Three motor phases must be joined to a lead, and parted again by hand, through the wall of a servo motor. Measured down from the housing's flat outside, a 12.4 x 5 mm window with round ends narrows by 3.5 degrees a side; resin, in which a matching pocket can be cast, starts 3.8 mm down; three sockets in a row along the window, 4 mm apart, have their mouths at 7.5 mm and want 1 mm pins that reach 10.8. The pins have crimp barrels 2 mm across and 4.5 long, on wires of 1.8 mm that arrive from the front; a lid's roof lies 11.4 mm above the flat. It carries 7.7 A at peak in the 200 V class, must fit only one way round and must not shake out; 100,000 a year.

The body has to insulate three live pins and guide them blind into their sockets. PBT-GF30 V0 does that, and everything lies along one pull, so the mould needs no slides.

A nose of 10.8 x 2.7 mm enters the resin just as the pins reach their sockets, and keeps them in line. One of its ends is square and the other round, so it can't go in reversed. Above it the shank, 11.6 x 4.2 mm, fills the window with a little play.

Each pin drops in from above. Its shank presses into a 0.96 mm bore, and its crimp barrel rests on a shoulder and can't be pushed through. The barrels' cavities widen from 2.2 to 2.3 mm in the shank, which leaves at least 1.7 mm of plastic between phases.

A tab 8 mm wide and 1.1 thick rises on the rear side, away from the wires, as a grip. It ends 0.3 mm under the lid's roof, so the closed lid keeps the plug home.

A plain tab would overhang the mouths of the cavities by 0.15 mm: its front face is 1 mm from the pins' middle line, and the cavities reach 1.15 mm. The mould's cores couldn't be drawn up past it, and the 2 mm barrels would just scrape by. So the cavities run on to the tab's top, widening from 2.3 to 2.4 mm, as shallow grooves in its face; that leaves the tab at least 0.8 mm thick.

The part in build123d (millimetres):

```python
"""Winding plug. Carries the lead's three phase pins through the frame's window into the potted stator."""

from build123d import *

SIDE = 60  # across the flats of flange, frame and cap
HALF = SIDE / 2
TERMINAL_PITCH = 4
TERMINAL_PIN_D = 1
TERMINAL_PRESS = 0.04
NOSE_W = 10.8
NOSE_T = 2.7
NOSE_AT = 23
SHANK_W, SHANK_T, SHANK_AT, SHANK_TOP = 11.6, 4.2, 26.5, 32.5  # the plug's body, in the frame's window
HANDLE_W, HANDLE_T, HANDLE_PLAY = 8, 1.1, 0.3  # it is gripped here, and the cover's roof keeps it in
CRIMP_D = 2
CRIMP_AT = 27.2
OUTLET_Y = -1.5  # the power outlet's middle
COVER_H = 13
COVER_WALL = 1.6
MOULD_DRAFT = 1


def on_flat(z, y):
    """A place on the frame's flat, as the outlet's pieces see it."""
    return z, OUTLET_Y - y


TERMINAL_LANES = [OUTLET_Y + k * TERMINAL_PITCH for k in (-1, 0, 1)]  # U, V, W


def section(points, rounds=None):
    """A half section (r, z) to revolve about z; rounds gives the radius at some of its corners."""
    with BuildSketch() as half:
        Polygon(*points, align=None)
        for corner, radius in (rounds or {}).items():
            fillet(half.vertices().sort_by_distance((*points[corner], 0))[0], radius)
    return Plane.XZ * half.sketch


def block(x, y, z, lean):
    """A box between the pairs x, y and z; it narrows from the first z to the second by lean degrees."""
    with BuildPart() as box:
        with BuildSketch(Plane.XY.offset(z[0])):
            with Locations((sum(x) / 2, sum(y) / 2)):
                Rectangle(x[1] - x[0], y[1] - y[0])
        extrude(amount=z[1] - z[0], taper=lean)
    return box.part


def plug_nose(play=0.0):
    """The nose of the winding's plug, or with play its pocket; one square end keys it."""
    wide, thick = NOSE_W + 2 * play, NOSE_T + 2 * play
    with BuildPart() as nose:
        with BuildSketch(Plane.XY.offset(SHANK_AT - HALF)):
            SlotOverall(wide, thick, rotation=90)
            with Locations((0, wide / 4)):
                RectangleRounded(thick, wide / 2, 0.5)
        extrude(amount=NOSE_AT - play - SHANK_AT, taper=MOULD_DRAFT / 2)
    return nose.part


def plug_cavities():
    """Each takes a crimped pin from above, down to its shoulder; it runs on as a groove in the handle, so that the mould's core can be drawn."""
    pin, crimp = (TERMINAL_PIN_D - TERMINAL_PRESS) / 2, CRIMP_D / 2 + 0.1
    end = HALF + COVER_H - COVER_WALL - HANDLE_PLAY  # the handle's top
    with BuildPart() as cavity:
        revolve(section([(0, NOSE_AT), (pin, NOSE_AT), (pin, CRIMP_AT - 0.3), (pin + 0.3, CRIMP_AT), (crimp, CRIMP_AT), (crimp + 0.05, SHANK_TOP), (crimp + 0.1, end), (0, end)]), Axis.Z)
    with BuildPart() as cavities:
        with Locations(*[Location((*on_flat(0, y), -HALF), (0, 0, 180)) for y in TERMINAL_LANES]):  # turned, to keep the seams of their faces out of the handle
            add(cavity.part)
    return cavities.part


top = SHANK_TOP - HALF
with BuildPart() as plug:
    add(plug_nose())
    chamfer(plug.edges().group_by(Axis.Z)[0], 0.3)
    with BuildSketch(Plane.XY.offset(top)):
        SlotOverall(SHANK_W, SHANK_T, rotation=90)
    extrude(amount=SHANK_AT - SHANK_TOP, taper=MOULD_DRAFT / 2)
    add(block((SHANK_T / 2 - HANDLE_T, SHANK_T / 2), (-HANDLE_W / 2, HANDLE_W / 2), (top, COVER_H - COVER_WALL - HANDLE_PLAY), MOULD_DRAFT / 2))
    add(plug_cavities(), mode=Mode.SUBTRACT)

result = plug.part
```
